Output shaft of a sail winch servo; 30,000 a year. Heights are from the lower bearing's underside.

- Lower bearing: bore 5 mm, height 0 to 2. Upper: bore 6 mm, 15.3 to 17.8. The shaft must slide out by hand.
- Driven by an 8-tooth pinion, module 0.8, 25°, shift +0.25, face 6.4 to 12.1, axis 11.2 mm away.
- Above 12.1 the pinion's own wheel comes within 3.55 mm of the shaft axis. Case walls are 17.7 mm apart.
- Ratio 2.5:1.
- Drum: 25-tooth spline, 5.9 mm, tip at 22.9, held by a 3 mm thread-forming screw.
- A feedback pinion is pressed into the lower end, at −0.2: shank 2.06 mm, one flat 0.65 mm from the axis, 4.5 mm long.
- Load: 0.6 N·m at stall with 48 N sideways at 21.9; gusts of 0.9 N·m with 72 N. Damp air.

Wheel, journals and spline are one moulding, so no joint has to carry the torque. Twenty teeth give 2.5:1 and a 17.2 mm wheel, which clears the walls.

At stall the tooth force is 600 / 8 = 75 N. Root stress is estimated at 64 MPa, and 96 MPa in a gust. Damp PA6-GF30 breaks at 100 to 110 MPa, so gusts need testing; unfilled nylon or acetal would fail.

- The journals are 4.98 and 5.98 mm, 0.02 mm under their bearings.
- The upper shoulder stops 0.15 mm short of its ring, so the case cannot clamp the shaft.
- The wheel is 5.8 mm wide. A groove in each face leaves a 2.1 mm web, which avoids a thick lump of plastic.
- The 2.4 mm screw hole runs on down to the feedback socket and keeps the shaft's wall even.
- The socket is flatted inside. Its round mouth is drilled where the sprue stood.

The model, in CadQuery:

```python
"""Output gear. PA6-GF30: wheel, both journals and the spline in one; the origin lies in the lower end, 0.2 under the lower bearing.

Heights among the constants are from the servo's base, 20.6 under that bearing.
"""

from math import acos, cos, hypot, radians, sin, sqrt, tan, pi
import cadquery as cq

SPLINE_TOP = 43.5
DRAFT = 0.5  # degrees; the drum screw's hole narrows downward
EDGE_BREAK = 0.1
LEAD_IN = 0.3
SMALL_LEAD_IN = 0.2
ROOM_R = 0.6
SNUG = 0.02
END_PLAY = 0.15
# Stage: module, pinion, wheel, angle, shift, thinning, room
LAST_STAGE = (0.8, 8, 20, 25, 0.25, 0.05, 0.15)  # 75 N and 64 MPa at stall, 96 MPa when the line overhauls the motor
TIP_TRIM = 0.08  # modules off each pinion's tip


def polar(r, degrees):
    return (r * cos(radians(degrees)), r * sin(radians(degrees)))


DECK_UNDER, DECK_TOP = 20.6, 22.6
DECK_GAP, FACE_GAP = 0.3, 0.5
FIRST_WHEEL_W = 1.2
SECOND_WHEEL_W = 1.9
THIRD_PINION_W = 5.7
OUTPUT_WHEEL_W = 5.8
FIRST_FOOT = DECK_TOP + DECK_GAP
SECOND_FOOT = FIRST_FOOT + FIRST_WHEEL_W + FACE_GAP
THIRD_FOOT = SECOND_FOOT + SECOND_WHEEL_W + FACE_GAP
THIRD_STEP = THIRD_FOOT + THIRD_PINION_W
OUTPUT_FOOT, OUTPUT_WHEEL_TOP = DECK_UNDER - 0.2, THIRD_STEP - FACE_GAP
OUTPUT_HUB_D, OUTPUT_RIM_D, OUTPUT_WEB = 6.8, 10, 2.1
SPLINE_D, SPLINE_ROOT, SPLINE_TEETH = 5.9, 5.5, 25
DRUM_SCREW_HOLE = 2.4
LOWER_SHAFT_D = 6.2
# Bearing: bore, outside, width, ring, shoulder, z
UPPER_BEARING, LOWER_BEARING = (6, 10, 2.5, 0.6, 6.5, 35.9), (5, 8, 2, 0.45, 5.7, DECK_UNDER)  # MR106 and MR85
SEAT_RELIEF = 0.1
KEY_D = 2
KEY_FLAT = 0.65
KEY_MOUTH, KEY_SOCKET = 2.4, 4.8  # depths of its socket: the round part, and the whole


def teeth(stage, toward, z):
    """The outline of a stage's wheel at height z: it turns a gap toward its mate."""
    m, _, count, angle, pinion_shift, thinning, room = stage
    shift = -pinion_shift
    alpha, pitch, step = radians(angle), m * count / 2, 360 / count
    depth = 1 - TIP_TRIM - shift  # how far the mate's tips reach under the pitch circle, in modules
    base, tip, root = pitch * cos(alpha), m * (count / 2 + 1 + shift), pitch - m * (depth + room)
    foot = hypot(base, max(pitch * sin(alpha) - m * depth / sin(alpha), 0))  # the involute ends here, and a full round joins the flanks
    thickness = m * (pi / 2 + 2 * shift * tan(alpha) - thinning)

    def point(r, middle, side):
        roll = acos(min(base / r, 1))
        half = thickness / (2 * pitch) + tan(alpha) - alpha - tan(roll) + roll
        return polar(r, middle + side * half * 180 / pi)

    middle = foot + 0.4 * (tip - foot)
    outline = cq.Workplane("XY", origin=(0, 0, z)).moveTo(*point(foot, toward + step / 2, -1))
    for k in range(count):
        a = toward + step * (k + 0.5)
        outline = (
            outline
            .threePointArc(point(middle, a, -1), point(tip, a, -1))
            .threePointArc(polar(tip, a), point(tip, a, 1))
            .threePointArc(point(middle, a, 1), point(foot, a, 1))
            .threePointArc(polar(root, a + step / 2), point(foot, a + step, -1))
        )
    return outline.close()


def turned(points):
    """A solid from (radius, z) points, revolved about Z."""
    return cq.Workplane("XZ").polyline(points).close().revolve(360, (0, 0, 0), (0, 1, 0))


def socket(d, mouth, floor, lead=LEAD_IN, draft=0):
    """The room of a round hole from its mouth, which has a lead-in, to its floor."""
    way, r = (1 if floor > mouth else -1), d / 2
    end = r - abs(floor - mouth) * tan(radians(draft))
    return turned([(0, mouth), (r + lead, mouth), (r, mouth + way * lead), (end, floor), (0, floor)])


high, top = OUTPUT_WHEEL_TOP - OUTPUT_FOOT, SPLINE_TOP - OUTPUT_FOOT
low = high - OUTPUT_WHEEL_W
lower_bore, _, lower_width, _, lower_shoulder, lower_z = LOWER_BEARING
upper_bore, _, upper_width, _, upper_shoulder, upper_z = UPPER_BEARING
lower_stop, upper_stop = lower_z + lower_width - OUTPUT_FOOT, upper_z - END_PLAY - OUTPUT_FOOT
spline_foot = upper_z + upper_width + SEAT_RELIEF - OUTPUT_FOOT

# Journals that slide into their rings by hand; the upper shoulder stands off its ring, so that the case never clamps the shaft
r_low, r_up = (lower_bore - SNUG) / 2, (upper_bore - SNUG) / 2
gear = turned([
    (0, 0), (r_low - SMALL_LEAD_IN, 0), (r_low, SMALL_LEAD_IN), (r_low, lower_stop), (lower_shoulder / 2, lower_stop),
    (LOWER_SHAFT_D / 2, lower_stop + LEAD_IN), (LOWER_SHAFT_D / 2 + 0.05, low), (upper_shoulder / 2 + 0.04, high), (upper_shoulder / 2, upper_stop),
    (r_up, upper_stop), (r_up, spline_foot - SEAT_RELIEF), (SPLINE_D / 2, spline_foot), (0, spline_foot)])
gear = gear.union(teeth(LAST_STAGE, -90, low).extrude(high - low))

# Spline, with a bevel at its tip
step = 180 / SPLINE_TEETH
flank = (SPLINE_D + SPLINE_ROOT) / 4
spline = cq.Workplane("XY", origin=(0, 0, spline_foot)).moveTo(*polar(flank, -step / 2))
for k in range(2 * SPLINE_TEETH):
    spline = spline.threePointArc(polar((SPLINE_ROOT if k % 2 else SPLINE_D) / 2, step * k), polar(flank, step * (k + 0.5)))
gear = gear.union(spline.close().extrude(top - spline_foot))
gear = gear.cut(turned([(SPLINE_D / 2 - LEAD_IN, top), (SPLINE_D / 2 + LEAD_IN, top), (SPLINE_D / 2 + LEAD_IN, top - 2 * LEAD_IN)]))

# A groove in each face leaves the web in the middle
depth = (OUTPUT_WHEEL_W - OUTPUT_WEB) / 2
lean = depth * tan(radians(2))
for z, way, floor in ((low, 1, ">Z"), (high, -1, "<Z")):
    groove = turned([
        (OUTPUT_HUB_D / 2, z), (OUTPUT_RIM_D / 2, z),
        (OUTPUT_RIM_D / 2 - lean, z + way * depth), (OUTPUT_HUB_D / 2 + lean, z + way * depth)])
    gear = gear.cut(groove.faces(floor).edges().fillet(ROOM_R))

# The drum screw's hole runs on down the shaft and keeps its wall even
gear = gear.cut(socket(DRUM_SCREW_HOLE, top, KEY_SOCKET, EDGE_BREAK, DRAFT))

# Socket of the feedback pinion: flatted inside, its mouth drilled where the sprue stood
half_flat = sqrt((KEY_D / 2) ** 2 - KEY_FLAT ** 2)
key = (
    cq.Workplane("XY")
    .moveTo(KEY_FLAT, -half_flat)
    .lineTo(KEY_FLAT, half_flat)
    .threePointArc((-KEY_D / 2, 0), (KEY_FLAT, -half_flat))
    .close()
    .extrude(KEY_SOCKET)
)
gear = gear.cut(key).cut(socket(KEY_D, 0, KEY_MOUTH))

result = gear
```
